The motor's 9-tooth pinion, module 0.3 and shift +0.4, drives this wheel on an axis 9.15 mm away, at a ratio of 52:9. The pinion stands inside a boss, and the wheel reaches it through a window 1.5 mm high, so the wheel has to be thin and run flat.

It is fixed on a steel pinion that turns on the wheel's axis. Over its lowest 1 mm that pinion's 11 teeth, module 0.3 and shift +0.5, are turned to 3.7 mm diameter, with a step above.

The wheel turns at up to 11,600 rpm and reverses with every steering correction, so weight counts. It carries 0.04 N m at stall. The gearbox is greased and closed. 3,000 wheels a year.

At its pitch radius of 7.8 mm, 0.04 N m is only about 5 N on the teeth. That is too little to call for hardened steel, and a quench could warp so thin a disc. Titanium grade 2 is used as cut, and it weighs 43% less than steel.

The disc is 1 mm thick, as long as the pinion's turned-down teeth, and leaves 0.5 mm of the window's height free. It is turned, broached for its pinion and hobbed with 52 teeth. Their shift of −0.4 balances the motor pinion's, which keeps the 9.15 mm centre distance. The outside comes to 15.96 mm.

The hole is toothed to match the pinion, so the drive does not depend on friction. It is 0.02 mm tight on the tips, which centres the wheel. The flanks have 0.02 mm of play for retaining compound.

The part in build123d (millimetres):

```python
"""First wheel."""

from math import atan2, cos, degrees, hypot, pi, radians, sin, sqrt, tan
from typing import NamedTuple
from build123d import *

class Gear(NamedTuple):
    module: float
    teeth: int
    shift: float
    pressure_angle: float = 20
    backlash: float = 0.02
    topping: float = 0  # modules turned off the tips, which leaves them 0.4 module wide

    @property
    def pitch_d(self):
        return self.module * self.teeth

    @property
    def tip_d(self):
        return self.module * (self.teeth + 2 + 2 * (self.shift - self.topping))

    @property
    def root_d(self):
        return self.module * (self.teeth - 2.5 + 2 * self.shift)


first_wheel = Gear(0.3, 52, -0.4, backlash=0.04)
first_pinion = Gear(0.3, 11, 0.5, topping=0.15)
press = 0.02
first_face = 1
first_stub_d = 3.7
first_hole_d = 3.1
stub_flank_play = 0.02  # the wheels are tight on the stubs' tips only
ALONG = (0, 0, 1)


def level(z):
    return Plane.XY.offset(z)


def polar(r, angle):
    return r * cos(angle), r * sin(angle)


def flank(gear, low_d, high_d, thinner=0):
    """Radius and half angle along one involute flank, from low_d up to high_d."""
    angle = radians(gear.pressure_angle)
    base_r = gear.pitch_d / 2 * cos(angle)
    thickness = gear.module * (pi / 2 + 2 * gear.shift * tan(angle)) - gear.backlash - thinner
    first, last = (sqrt(max((d / 2 / base_r) ** 2 - 1, 0)) for d in (low_d, high_d))
    rolls = [first + (last - first) * k / 4 for k in range(5)]
    return [(base_r * hypot(1, t), thickness / gear.pitch_d + tan(angle) - angle - t + atan2(t, 1)) for t in rolls]


def toothed(gear, z=0, low_d=None, high_d=None, thinner=0):
    """A gear's outline with round roots and a tooth on +X; low_d and high_d cut the teeth short."""
    root_d, foot_d, high_d = low_d or gear.root_d, low_d or gear.root_d + gear.module, high_d or gear.tip_d
    points, pitch = flank(gear, foot_d, high_d, thinner), 2 * pi / gear.teeth
    (base_r, foot), (_, tip) = points[0], points[-1]
    arcs = [points[:3], points[2:]] if gear.teeth < 17 and not low_d else [points[::2]]
    with BuildLine() as tooth:
        for side in (-1, 1):
            for arc in arcs:
                ThreePointArc(*[polar(r, side * half) for r, half in arc])
            if base_r > foot_d / 2 + 1e-6:
                Line(polar(foot_d / 2, side * foot), polar(base_r, side * foot))
        ThreePointArc(*[polar(high_d / 2, angle) for angle in (-tip, 0, tip)])
        ThreePointArc(polar(foot_d / 2, foot), polar(root_d / 2, pitch / 2), polar(foot_d / 2, pitch - foot))
    rim = Wire([edge.rotate(Axis.Z, degrees(k * pitch)) for k in range(gear.teeth) for edge in tooth.edges()])
    return level(z) * Face(rim)


def stub_hole(pinion, hole_d, stub_d, z=0):
    """The broached hole that grips a pinion's stub teeth by their turned tips, and is keyed by their flanks."""
    return toothed(pinion, z, hole_d, stub_d - press, -stub_flank_play)


with BuildPart() as part:
    extrude(toothed(first_wheel), amount=first_face, dir=ALONG)
    extrude(stub_hole(first_pinion, first_hole_d, first_stub_d), amount=first_face, dir=ALONG, mode=Mode.SUBTRACT)

result = part.part
```
